A splitter has 32 identical output leads, and a fitter must be able to tell them apart at the plug. Each lead gets a small marker.

- The lead is a smooth plastic tube 0.9 mm across.
- The marker needs a light-coloured surface at least 5 mm long for a two-digit number.
- It is put on over the lead's free end before the plug is fitted, and moved to its place by hand.
- Once there it must not slide under its own weight or in normal handling, and it must not crush the tube, in which the fibre lies loose.
- The cabinet ranges from -40 to +85 °C.

With 32 in each of 50,000 splitters, the need is 1,600,000 a year, so the price of a single marker counts.

At 1.6 million a year the cheapest shape is one with no mould: a length cut from extruded tube. White silicone stays elastic over the whole temperature range, so its hold neither slackens in the heat nor turns brittle in the cold.

The bore is 0.75 mm on a 0.9 mm lead. That stretches the rubber by 0.15 / 0.75 = 20%. A bore of 0.85 mm would be enough for a light grip as long as both sizes are true. They are not always: an extruded silicone bore this small varies by about ±0.05 mm, and so does the lead. A 0.90 mm bore on a 0.85 mm lead is 0.05 mm loose, and that sleeve slides under its own weight. With the bore at 0.75 mm, the loosest pair is still 0.85 - 0.80 = 0.05 mm tight. The tightest stretches the rubber by (0.95 - 0.70) / 0.70 = 36%, which at a modulus of about 2 MPa presses on the lead with less than 0.36 × 2 = 0.7 MPa, too little to crush a tube with a 0.2 mm wall. Dry silicone would drag on the way, so the sleeve is slid on wet with alcohol and grips once that has dried.

It is 2.5 mm across, which gives the fingers something to hold and the number a broader face than the lead itself. Its length of 6.5 mm leaves room for two digits. Ordinary ink rubs off silicone, so the number is printed in silicone ink and cured before the sleeve goes on. The section is the same throughout, so either end can go on first. Turned end for end, 01 would read as 10, so a line is printed under the digits.

The model, in CadQuery, with the printed number as a comment:

```python
"""Marker sleeve."""

import cadquery as cq

MARKER_D = 2.5
MARKER_L = 6.5  # carries the underlined number, printed in silicone ink and cured
MARKER_BORE = 0.75  # slid on wet with alcohol, it grips every lead once dry
outside = MARKER_D
bore = MARKER_BORE
length = MARKER_L

result = (
    cq.Workplane("XY")
    .circle(outside / 2)
    .circle(bore / 2)
    .extrude(length)
)
```
